Two of these span the chest of a diving robot. They hold its front uprights apart, take the bump when it leans on a quay, and carry small instruments.

- The uprights' inner edges are 258 mm apart
- Brackets at each end lie against the front of the bar, with M4 screws 120 mm from the middle, 8 mm above and below centre
- Behind the bar, a thin cover lies 20 mm from the brackets' seats and must not be hit
- Instruments: four M3 fixings in the front, 50 mm apart, about the middle
- Worst load: the robot's 68 kg on the middle of one bar, 670 N
- Sea water
- 40 a year

A bar 30 mm high and 15 mm deep takes the bump. Between screws 240 mm apart, 670 N gives 670 × 240 / 4 = 40 N m, and 40,200 / 1,125 = 36 MPa in the middle, where there is no hole. It leaves 5 mm before the cover.

The length is 257 mm, so each end has 0.5 mm to the upright and a saw cut is accurate enough. The material is 6061-T6 flat bar, drilled and tapped in a jig.

All eight threads run right through, which lets water and chips out. Two M4 at each end, 16 mm apart, stop the bar turning in its bracket. The hole pattern is the same both ways up, so the bar cannot be fitted wrong.

The model, in CadQuery:

```python
"""Cross bar. x runs along it from its middle, z up from its centre; its front, where the brackets lie, is at y = -92, and the cover is toward +y."""

import cadquery as cq

FRAME_X = 158
SIDE_T = 4
INNER_X = FRAME_X - SIDE_T
BAR_W = 25
CROSS_H = 30
CROSS_T = 15
CROSS_Y = -92
CROSS_SCREW = (120, 8)
CROSS_SPARE_X = (-75, -25, 25, 75)

CROSS_L = 2 * (INNER_X - BAR_W - 0.5)

result = (
    cq.Workplane("XZ", origin=(0, CROSS_Y, 0))
    .rect(CROSS_L, CROSS_H)
    .extrude(-CROSS_T)
    .rarray(2 * CROSS_SCREW[0], 2 * CROSS_SCREW[1], 2, 2)
    .hole(4)
    .pushPoints([(x, 0) for x in CROSS_SPARE_X])
    .hole(3)
)
```
